- Supports the front edge of an instrument's flat cover, from behind the front panel. Heights count from the case's underside, x from its centre.
- Cover: 2 mm sheet, underside at 83.5. A hand may lean on its front edge with 100 N.
- Front panel: 3 mm aluminium with a flat back. It can take concealed M3 fixings.
- Along the panel, x −113 to 189 is free; a meter and a switch lie to the left.
- Below, window flanges reach up to 71.5.
- A circuit board stands 12 mm behind the panel. Its standoffs, 4.2 mm across, cross this space at height 77.5, x −95, −50.5, 55 and 124.
- 100 a year, at low cost.

Stock angle already has the right shape: one leg lies on the panel, the other carries the cover. A 10 x 10 x 2 mm section of 6063-T6 fits the 12 mm in front of the board and the 12 mm above the windows. It only needs sawing to 296 mm and drilling.

Four M3 studs in the panel hold it, 80 mm apart from x −75 to 165, through 3.4 mm holes. Four more holes, of 4.8 mm, let the board's standoffs pass with 0.3 mm all round.

With 100 N at the tip and 30 mm of length sharing the load, the upright leg is weakest at a stud hole: 100 x 10 N·mm on 26.6 x 2 mm gives 56 MPa. The angle pries about its lower edge, 4 mm below the studs. One stud alone would take 100 x 10 / 4 = 250 N, or about 50 MPa in an M3 thread; its hold in the panel is to be tested.

The model, in build123d:

```python
"""Ledge. A length of stock angle; the origin lies on its heel, and its legs run along y (back) and -z."""

from build123d import *

TOP_ROW = 77.5
LEDGE_X, LEDGE_LEG, LEDGE_HOLE = (-110, 186), 10, 4.8  # an angle on the panel's back carries the cover's front edge
LEDGE_STUDS = [(-75 + 80 * i, TOP_ROW) for i in range(4)]
T = 2
HEIGHT = 83.5
CLEAR_M3 = 3.4
DISPLAY_POSTS = [(x, z) for x in (-95, -50.5, 55, 124, 192) for z in (20, TOP_ROW) if (x, z) != (192, 20)] + [(192, 37)]  # in the panel's x and z


def front(at=(0, 0), y=0):
    """A place at (x, z) and depth y, facing the operator."""
    return Pos(at[0], y, at[1]) * Rot(90, 0, 0)


def ledge_holes():
    """Holes for its own studs, and for the display board's standoffs to pass."""
    return (CLEAR_M3, LEDGE_STUDS), (LEDGE_HOLE, [(x, z) for x, z in DISPLAY_POSTS if z == TOP_ROW and x < LEDGE_X[1]])


with BuildPart() as p:
    with BuildSketch(Plane.YZ.offset(LEDGE_X[0])):
        Polygon((0, 0), (0, -LEDGE_LEG), (T, -LEDGE_LEG), (T, -T), (LEDGE_LEG, -T), (LEDGE_LEG, 0), align=None)
    extrude(amount=LEDGE_X[1] - LEDGE_X[0])
    for d, places in ledge_holes():
        with Locations(*[front((x, z - HEIGHT)) for x, z in places]):
            Hole(d / 2, T)

result = p.part
```
